Twelve of these go into every DC disconnector, 360,000 a year. Each joins a wire's self-locking push-on receptacle, for a 6.3 x 0.8 tab, to a moving contact bridge. It carries 13 A, or 16.25 A with the string shorted, and arcs are drawn from its inner end.

Sizes in mm from the switch's axis, y up, for the right-hand side; on the left the part lies turned over.

- Bridge: two sprung dimples pinch the contact from both faces at (36,0) with 2.4 N each. They sweep on and off across its edges.
- Rotor: a slot 1.3 wide, open from radius 32.5 outward.
- Plastic box: a wall at x 41 to 42.6 with a 5.2 gap at y 0; a pocket x 42.6 to 60.7, y −6.4 to 2.6; below it a 6.5 wide gap at x 55.5, then a sleeve down to y −18.

The box must take the receptacle's push and pull. Temperature is −20 to 50 °C.

The receptacle wants a 0.8 mm tab, and 0.8 also leaves 0.25 on each side in the rotor's slot. One flat blank of 0.8 mm brass therefore serves as tab and blade, with no bend or joint. Flat, it also fits both sides of the switch. At 360,000 a year it is stamped from strip.

The blade is 5 wide, so 13 A gives 13/(5 × 0.8) = 3.25 A/mm². Its tip at x 33.5 stays 1 mm clear of the slot's bottom and has R2 corners.

At the elbow the blank widens to 9. These shoulders overhang the 6.5 gap by 1.25 on each side, so a pull on the wire lands on the box. The top edge, 0.1 under the pocket's wall, takes the push. The tab ends at y −16.5, 1.5 inside its sleeve.

The receptacle's catch locks into a 1.8 hole at (55.5, −12), 4.5 from the tab's tip. In a plain tab it would have nothing to lock into, and only friction would hold the wire. A hole, unlike a dimple, serves the catch from either face, so the part can still lie turned over on the left. Beside it 6.3 − 1.8 = 4.5 of width is left, where 13 A gives at most 13/(4.5 × 0.8) = 3.6 A/mm². Before the die is made, the hole's size and place are still to be checked against the receptacle maker's drawing.

Tumbling rounds the edges, so that the dimples ride up without scraping. Silver plating then keeps the contact resistance low.

The model, in OpenSCAD:

```openscad
// Fixed contact.

$fn = 96;

SWITCH_PLAY = 0.2;
DECK_WALL = 1.6;
CONTACT_R = 36;  // where the bridge's dimples pinch the contact
KNIFE = [5, 0.8];
KNIFE_SHOULDER = 9;
TAB = [6.3, 8];
TAB_X = 55.5;
TAB_ROOT = 8.5;
TAB_HOLE = [1.8, 4.5];  // for the receptacle's catch: diameter, and distance from the tab's tip
SLEEVE_TOP = 0.5 - TAB_ROOT;

function row(count, pitch, middle = 0) =
    [for (k = [0 : count - 1]) middle + pitch * (k - (count - 1) / 2)];

function unit(v) = v / norm(v);

// Arc of radius r in the square corner at p, between its neighbours a and b.
function corner_arc(a, p, b, r) =
    let (u = unit(a - p), v = unit(b - p), steps = $fn / 4)
    [for (i = [0 : steps])
        let (t = 90 * i / steps)
        p + r * (u * (1 - sin(t)) + v * (1 - cos(t)))];

// An outline through square corners [x, y, radius].
module blanked(corners) {
    n = len(corners);
    xy = [for (c = corners) [c[0], c[1]]];
    polygon([
        for (i = [0 : n - 1])
            each corner_arc(xy[(i + n - 1) % n], xy[i], xy[(i + 1) % n], corners[i][2])
    ]);
}

// Knife, shoulder and tab of the right contact as [x, y, radius], about the switch's axis.
function knife_corners() =
    let (
        half = KNIFE[0] / 2,
        foot = SLEEVE_TOP + DECK_WALL + SWITCH_PLAY / 2,
        tip = -TAB_ROOT - TAB[1],
        shoulder = row(2, KNIFE_SHOULDER, TAB_X),
        left = shoulder[0],
        right = shoulder[1],
        tab = row(2, TAB[0], TAB_X),
        near = tab[0],
        far = tab[1]
    )
    [
        [CONTACT_R - half, -half, 2],
        [left, -half, 0.5],
        [left, foot, 0.5],
        [near, foot, 0.4],
        [near, tip, 1.5],
        [far, tip, 1.5],
        [far, foot, 0.4],
        [right, foot, 0.5],
        [right, half, 0.5],
        [CONTACT_R - half, half, 2]
    ];

linear_extrude(height = KNIFE[1])
    difference() {
        blanked(knife_corners());
        translate([TAB_X, TAB_HOLE[1] - TAB_ROOT - TAB[1]])
            circle(d = TAB_HOLE[0]);
    }
```
